Design the last gear of a camera tilt drive. It sits on the pod's shaft, 5 mm across with two flats 3.6 apart that face front and back at level, and turns with it from level to straight down, 90°. A nylon idler of 26 teeth, module 0.5, 20° pressure angle, lies 12.5 mm behind the shaft's axis. The drive can put 27 N mm on your part. The space along the shaft is 2.8 mm. In front of the axis stand two bosses of the housing: the upper one begins 4.25 mm from the axis and ends below in a face level with it, and the lower one begins at 5.1 mm. The pod must be stopped a few degrees above level, and that upper face is there for it. There is no grease after assembly. 200,000 a year.

The centre distance and the idler fix 24 teeth, 12 mm on the pitch circle. A full wheel would reach 6.5 mm and strike both bosses. As the pod turns only 90 degrees, nine teeth at 15 degrees are enough, with a spare one at each end. The rest is a plain hub of 3.7 mm radius, which clears the upper boss.

A lug reaches 4.85 mm: past the upper boss's edge, but short of the lower one. It meets the upper face 4 degrees above level.

Acetal, injection moulded, runs dry against nylon and keeps its size. The wheel is 2.4 mm wide. The drive's 27 N mm is 4.5 N at the teeth, about 11 MPa at their roots, which is low for acetal.

The bore copies the shaft and its flats, 0.07 mm tight, so the wheel presses on without screw or glue.

The model, in build123d:

```python
"""Tilt wheel, as it stands with the pod level: z is the shaft's axis, x points back to the idler, and y up."""

import math
from build123d import *

TRUNNION_D = 5
TRUNNION_FLATS = 3.6
STOP_LUG = (4.85, 4)
MODULE = 0.5
WHEEL_TEETH = 24
BACKLASH = 0.1
GEAR_WIDE = 2.4
GEAR_PRESS = 0.07


def polar(radius, degrees):
    return radius * math.cos(math.radians(degrees)), radius * math.sin(math.radians(degrees))


def gear_outline(teeth, first=0.0, count=None, hub=None):
    """Involute teeth, 20 degrees, the first at that angle; with a count, a sector on a plain hub."""
    pitch = MODULE * teeth / 2
    base, tip, root = pitch * math.cos(math.radians(20)), pitch + MODULE, pitch - 1.25 * MODULE
    involute = lambda r: math.degrees(math.sqrt(max(r * r / base / base - 1, 0)) - math.acos(min(base / r, 1)))
    half = lambda r: math.degrees((math.pi * MODULE / 2 - BACKLASH / 2) / 2 / pitch) + involute(pitch) - involute(r)
    edges, ends, flank = [], [], (max(base, root), pitch, tip)
    for k in range(count or teeth):
        angle = first + 360 * k / teeth
        rising, falling = ([polar(r, angle + way * half(r)) for r in flank[::-way]] for way in (-1, 1))
        ends.append((polar(root, angle - half(root)), polar(root, angle + half(root))))
        edges += [Edge.make_line(ends[-1][0], rising[0]), Edge.make_three_point_arc(*rising), Edge.make_line(rising[2], falling[0]), Edge.make_three_point_arc(*falling), Edge.make_line(falling[2], ends[-1][1])]
    edges += [Edge.make_line(a[1], b[0]) for a, b in zip(ends, ends[1:] + ends[:1] * (not count))]
    if count:
        last = first + 360 * (count - 1) / teeth
        back = [polar(hub, last + 25), polar(hub, (first + last) / 2 + 180), polar(hub, first - 25)]
        edges += [Edge.make_line(ends[-1][1], back[0]), Edge.make_three_point_arc(*back), Edge.make_line(back[2], ends[0][0])]
    return Face(Wire(edges))


with BuildPart() as wheel:
    with BuildSketch():
        add(gear_outline(WHEEL_TEETH, -105, 9, 3.7))
        with BuildSketch():     # the lug meets the housing's upper boss just over level
            Circle(STOP_LUG[0])
            Polygon((0, 0), *(polar(2 * STOP_LUG[0], angle) for angle in (180 + STOP_LUG[1], 252)), align=None, mode=Mode.INTERSECT)
        with BuildSketch(mode=Mode.SUBTRACT):
            Circle((TRUNNION_D - GEAR_PRESS) / 2)
            Rectangle(TRUNNION_FLATS - GEAR_PRESS, TRUNNION_D + 1, mode=Mode.INTERSECT)
    extrude(amount=GEAR_WIDE)

result = wheel.part
```
